- Brings liquid soap from the bottom of a bottle to its hand pump.
- Datum: the bottle's wetted floor, up positive. The bottle is 65.8 mm inside.
- The pump's foot has a socket from +102.5 to +110.5 mm. It is 5.9 mm wide behind its lead-in and 5.8 mm further in, with an inner ring of 5.6 mm.
- When the pump first draws air, no more than 30 mL of soap may be left.
- The inlet must not close itself on the floor.
- Each stroke draws 1.7 mL, of soap as thick as 3 Pa s. The pump's suction is about 0.5 bar at the weakest point of its return.
- It goes in and out through an 18.5 mm mouth with the pump.
- Needed: 100,000 a year.

This is a plain PP tube, extruded and cut: 6.0 mm outside with a 0.75 mm wall. It is 0.1 to 0.2 mm tight in the socket, and the inner ring bites into it.

It is 106.5 mm long, so its tip ends 4 mm above the floor. The lower end is cut at 30 degrees and cannot lie flat and close itself. The slant costs a little soap: air enters at the high side of the opening, about 7 mm up, and 34 cm² × 0.7 cm leaves 24 mL, within the 30 mL allowed.

The 4.5 mm bore is a compromise with thick soap. Drawing 1.7 mL in one second at 3 Pa s takes 8 × 3 × 0.1065 × 1.7e-6 / (π × 0.00225⁴) = 54 kPa, slightly more than the weakest suction. The pump then needs longer than a second to refill; thinner soap has no such trouble.

The part in OpenSCAD (millimetres):

```openscad
// Dip tube. Origin on its axis at the lower tip, 4 mm above the bottle's wetted floor.
// The heights named _Z and _TOP count from the counter, 3.6 mm below that floor.

$fn = 96;

BODY_D = 67;
BODY_H = 143.8;
SHOULDER_ANGLE = 15;
BASE_Z = 1.5;
PAD_T = 3;
SHEET = 0.6;
BODY_BORE = BODY_D - 2 * SHEET;
NECK_E = 25;
NECK_H = 10.2;
GASKET_T = 1.5;
SQUEEZE = 0.3;
WALL = 1;
WEB = 1.2;
RIM_H = 4;
RETAINER_L = 14;
PISTON_H = 4.4;
SPRING_L = 26;
INLET_BALL = 5;
INLET_THROAT = 3.8;
SEAT_ANGLE = 30;
LIFT = 1.5;
TUBE_D = 6;
TUBE_WALL = 0.75;
TUBE_GAP = 4;
TUBE_SLANT = 30;

// Height of the shoulder above the body's edge, at diameter d. Its flat rim lies on that edge.
function rise(d) = SHEET + max(BODY_BORE - d, 0) / 2 * tan(SHOULDER_ANGLE);

// Height of a valve cone's diameter d above the centre of the ball that lies in it.
function seat_z(ball, d) = d / 2 / tan(SEAT_ANGLE) - ball / 2 / sin(SEAT_ANGLE);

BODY_Z = BASE_Z + SHEET;
BODY_TOP = BODY_Z + BODY_H;
NECK_TOP = BODY_TOP + rise(NECK_E) + NECK_H;
FLANGE_Z = NECK_TOP + GASKET_T - SQUEEZE;
RIM_Z = FLANGE_Z + WEB + RIM_H;
STOP_Z = RIM_Z - RETAINER_L;
PISTON_Z = STOP_Z - WEB - WALL - PISTON_H;
SPRING_Z = PISTON_Z - SPRING_L;
CAGE_Z = SPRING_Z - WEB;
INLET_Z = CAGE_Z - LIFT - INLET_BALL / 2;
TUBE_TOP = INLET_Z + seat_z(INLET_BALL, INLET_THROAT) - WALL;
TUBE_Z = PAD_T + SHEET + TUBE_GAP;

// The slanted end rises from z = 0 at the tube's -x side
slope = tan(TUBE_SLANT);

module below_slant() {
    rotate([90, 0, 0])
        linear_extrude(height = 2 * TUBE_D, center = true)
            polygon([
                [-TUBE_D, -TUBE_D / 2 * slope],
                [TUBE_D, 1.5 * TUBE_D * slope],
                [TUBE_D, -2 * TUBE_D],
                [-TUBE_D, -2 * TUBE_D]
            ]);
}

module dip_tube() {
    difference() {
        translate([0, 0, -TUBE_D])
            linear_extrude(height = TUBE_TOP - TUBE_Z + TUBE_D)
                difference() {
                    circle(d = TUBE_D);
                    circle(r = TUBE_D / 2 - TUBE_WALL);
                }
        below_slant();
    }
}

dip_tube();
```
